The fixed stern camera of an underwater vehicle sits in a small round can. This cap closes the can's back and holds the camera, so that both come out together.

Datum: the cap's outer face, on the axis; z points into the can.

- The can is 58 mm outside and begins at z = 8. Its bore is 53.6 mm for 8 mm, then narrows to 52 mm at 20 degrees.
- Three M3 screws pass radially through the can at z = 13, at 90, 210 and 330 degrees.
- The O-ring is 47.29 × 2.62 mm and must seal in the 52 mm bore.
- The camera board is 32 mm square and sits at z = 24. It has two M2 screws at opposite corners, 28 mm apart each way, and a socket 3.5 mm high on its back.
- A cable connector, 7/16-20 UNF, 12 mm long, with a face O-ring, screws in on the axis.
- 3 MPa outside; 60 a year, in salt water.

Cap and camera mount are one turned piece of 6061, black anodised, so the camera can be plugged up and checked in the open before the can goes on.

The spigot follows the can's bore. It is 53.5 mm in diameter near the shoulder, where the three radial screws enter blind threads, and 51.94 mm further in. The groove at z = 20 lies in the narrow part and squeezes the O-ring by a fifth. On the way in, the ring passes the screw holes in the wide part without touching them.

The floor is 12 mm thick, which gives the connector's thread its full length. As a plate over the 52 mm bore it carries about 1.24 × 3 × (26 / 12)² = 17 MPa, and perhaps double that at the edge of the port.

A pocket 32 mm across and 12 mm deep takes the board's socket and its lead. The rim left round it carries the two M2 threads, and 2 mm of metal remains between the pocket and the radial holes. The outer edge is rounded to 6 mm.

CAD program (build123d, mm):

```python
"""Rear camera cap."""

import functools
from build123d import *

PORT_THREAD = 11.11  # 7/16-20 UNF bulkhead port
PITCH = {1.6: 0.35, 2: 0.4, 3: 0.5, 4: 0.7, 5: 0.8, 6: 1, 8: 1.25, 10: 1.5, 12: 1, PORT_THREAD: 1.27}
TAP_DRILL = {2: 1.6, 3: 2.5, 4: 3.3, 5: 4.2, 6: 5, 8: 6.8, PORT_THREAD: 9.9}
EDGE = 0.5  # lead-in chamfer
SEAL_PLAY = 0.06  # H8/f7, taken off the spigot
MOUTH_L, SPIGOT_STEP = 8, 1.5  # a wider mouth lets the O-ring pass the screw holes untouched
SQUEEZE, GROOVE_WIDE = 0.2, 1.28  # of the cord
CORD = 2.62
SHELL_D = 58
SHELL_BORE = 52
CAP_T, CAP_END, CAP_ROUND, CAP_FLOOR, CAP_POCKET, CAP_SCREW_Z, CAP_SEAL_Z = 8, 24, 6, 12, 32, 13, 20
RADIAL_SCREWS, RADIAL_TAP = 3, 7
CUP_SCREW_Z = 118
MODULE_HOLES = 28
MODULE_TAP = 5
SIDES = (-1, 1)  # signs of the two opposite corners with camera screws


def half_section(*corners):
    """The half section of a turned piece through corners (diameter, z) or (diameter, z, chamfer)."""
    with BuildSketch() as sketch:
        Polygon(*[(c[0] / 2, c[1]) for c in corners], align=None)
        for d, z, size in (c for c in corners if len(c) > 2):
            chamfer(sketch.vertices().sort_by_distance((d / 2, z, 0))[0], size)
    return Plane.XZ * sketch.sketch


def groove_d(bore, cord):
    return round(bore - 2 * cord * (1 - SQUEEZE), 1)


def groove_w(cord):
    return round(cord * GROOVE_WIDE, 1)


def seal_groove(bore, z, cord):
    """Corners of an O-ring groove in a spigot, with z rising."""
    low, high = z - groove_w(cord) / 2, z + groove_w(cord) / 2
    return (bore - SEAL_PLAY, low), (groove_d(bore, cord), low), (groove_d(bore, cord), high), (bore - SEAL_PLAY, high)


def stepped_spigot(bore, shoulder, way):
    """Corners of the spigot that fills the can's bore and its wider mouth, from the shoulder on."""
    wide = bore + SPIGOT_STEP
    return [(wide, shoulder), (wide, shoulder + way * (MOUTH_L - EDGE)), (bore - SEAL_PLAY, shoulder + way * (MOUTH_L + EDGE))]


def drill_depth(d, depth):
    """How deep the tap drill's full diameter goes under a thread of that depth."""
    return depth + 2 * PITCH[d]


@functools.cache
def tapped(d, depth):
    """A blind tapped hole, down from z = 0, with its run-out and drill point."""
    core, floor = TAP_DRILL[d], drill_depth(d, depth)
    with BuildPart() as hole:
        revolve(half_section((0, 0), (d, 0), (d, -depth), (core, -depth), (core, -floor), (0, -floor - 0.3 * core)), Axis.Z)
    return hole.part


def ring(radius, z, count, start=0):
    return [Rot(0, 0, start + k * 360 / count) * Pos(radius, 0, z) for k in range(count)]


def radial(d, z, count=RADIAL_SCREWS, start=90):
    """Places round a cylinder whose z points outward."""
    return [place * Rot(0, 90, 0) for place in ring(d / 2, z, count, start)]


MODULE_SCREWS = [(s * MODULE_HOLES / 2, s * MODULE_HOLES / 2) for s in SIDES]
CAP_HOLES, CUP_HOLES = (radial(SHELL_BORE + SPIGOT_STEP, z) for z in (CAP_SCREW_Z, CUP_SCREW_Z))


def can_cap():
    spigot = SHELL_BORE - SEAL_PLAY
    with BuildPart() as cap:
        revolve(half_section(
            (PORT_THREAD, 0), (SHELL_D, 0), (SHELL_D, CAP_T, EDGE), *stepped_spigot(SHELL_BORE, CAP_T, 1), *seal_groove(SHELL_BORE, CAP_SEAL_Z, CORD),
            (spigot, CAP_END, EDGE), (CAP_POCKET, CAP_END, EDGE), (CAP_POCKET, CAP_FLOOR), (PORT_THREAD, CAP_FLOOR)), Axis.Z)
        fillet(cap.faces().sort_by(Axis.Z)[0].outer_wire().edges(), CAP_ROUND)
        with Locations(*CAP_HOLES):
            add(tapped(3, RADIAL_TAP), mode=Mode.SUBTRACT)
    return cap.part


with BuildPart() as cap:
    add(can_cap())
    with Locations(*[(x, y, CAP_END) for x, y in MODULE_SCREWS]):
        add(tapped(2, MODULE_TAP), mode=Mode.SUBTRACT)

result = cap.part
```
